- Holds one end of a battery pack down on its tray inside a wheeled robot; a second one, turned round, holds the other end.
- Datum: tray's top face, under the pack's middle; x along the pack, y across.
- Pack: 210 x 72 x 62 mm, 2 kg, on soft pads that are to be squeezed from 6 mm to 4. Its top is then at z 66.
- Tray holes for M4 screws, driven from below: x 85, y ±50.
- The pack must not slide out past x 106.
- At one end of the pack a plug sits between y −33.5 and −14.5.
- Tray, pack and straps go up together through an opening that allows 24 mm along x and 118 across at this place, and ends at x 110.5. A plate lies at z 78.
- With the robot turned over for service, each strap carries 10 N of the pack's weight and the push of its squeezed pad, which is at least 10 N more.
- Dry, indoors. 4,000 a year.

The load is small, so shape matters more than strength: the strap has to pass the opening, press the pack onto its pads and stop it endwise. Mild steel sheet of 2 mm, laser cut, bent and zinc plated, does it in one piece.

It is a hat 20 mm wide. Its legs stand 0.6 mm off the pack's sides, and its top bears at z 66, which holds the pads at 4 mm. The feet end at y ±57, inside the 118 mm opening, and the top reaches only z 68. Each foot has a 5.4 mm hole for a self-clinching M4 nut, so the screws go in from below with no loose nut to hold.

A tab, 16 mm wide, is bent down from the top over the pack's end with 0.6 mm of play. It reaches x 107.6, so it still passes the opening. Being only 8 mm to either side of the middle, it clears the plug by 6.5 mm.

The part in OpenSCAD (millimetres):

```openscad
// Battery strap. Here x 0 is the strap's middle, 85 mm from the pack's middle, and the tray's top face is at z 25.

$fn = 96;
eps = 0.01;

SIDES = [-1, 1];
CLINCH_4 = 5.4;  // hole for an M4 self-clinching nut
THIN = 2;
CHASSIS_Z = 25;
BATTERY = [210, 72, 62];
FOAM = 6;
FOAM_SQUEEZE = 2;
BATTERY_Z = CHASSIS_Z + FOAM - FOAM_SQUEEZE;
STRAP_X = 85;
STRAP_WIDE = 20;
STRAP_SCREW = 50;
STRAP_TAB = [16, 14];
STRAP_PLAY = 0.6;
STRAP_ROUND = 3;

STRAP_LEG = BATTERY[1] / 2 + STRAP_PLAY + THIN / 2;
STRAP_END = STRAP_SCREW + 7;
top = BATTERY_Z + BATTERY[2] + THIN / 2;
end = BATTERY[0] / 2 - STRAP_X + STRAP_PLAY + THIN / 2;

STRAP_LINE = [
    [-STRAP_END, CHASSIS_Z + THIN / 2],
    [-STRAP_LEG, CHASSIS_Z + THIN / 2],
    [-STRAP_LEG, top],
    [STRAP_LEG, top],
    [STRAP_LEG, CHASSIS_Z + THIN / 2],
    [STRAP_END, CHASSIS_Z + THIN / 2]
];

function unit(v) = v / norm(v);
function left(v) = [-v[1], v[0]];

// One face of the sheet, at a distance to the left of a middle line with square bends of radius r.
function face(line, r, distance) = let (n = len(line) - 1) [
    line[0] + distance * left(unit(line[1] - line[0])),
    for (i = [1 : n - 1])
        let (
            u = unit(line[i] - line[i - 1]),
            v = unit(line[i + 1] - line[i]),
            centre = line[i] + r * (v - u),
            bend = r - sign(cross(u, v)) * distance
        )
        for (a = [0 : 360 / $fn : 90]) centre + bend * (sin(a) * u - cos(a) * v),
    line[n] + distance * left(unit(line[n] - line[n - 1]))
];

// A strip of sheet, bent along a middle line.
module folded(line, thick, wide) {
    one = face(line, 1.5 * thick, thick / 2);
    other = face(line, 1.5 * thick, -thick / 2);
    linear_extrude(height = wide, center = true)
        polygon(concat(one, [for (i = [len(other) - 1 : -1 : 0]) other[i]]));
}

// What rounding takes off the four corners of the strap's feet.
module corners() {
    for (x = [0, 1], y = [0, 1])
        mirror([x, 0, 0]) mirror([0, y, 0])
            translate([STRAP_WIDE / 2 - STRAP_ROUND, STRAP_END - STRAP_ROUND, CHASSIS_Z - eps])
                linear_extrude(height = THIN + 2 * eps)
                    difference() {
                        square(STRAP_ROUND + eps);
                        circle(STRAP_ROUND);
                    }
}

difference() {
    union() {
        rotate([90, 0, 90]) folded(STRAP_LINE, THIN, STRAP_WIDE);
        rotate([90, 0, 0])
            folded([[0, top], [end, top], [end, top - STRAP_TAB[1]]], THIN, STRAP_TAB[0]);  // stops the pack's end
    }
    corners();
    for (s = SIDES)
        translate([0, s * STRAP_SCREW, CHASSIS_Z])
            cylinder(h = 3 * THIN, d = CLINCH_4, center = true);
}
```
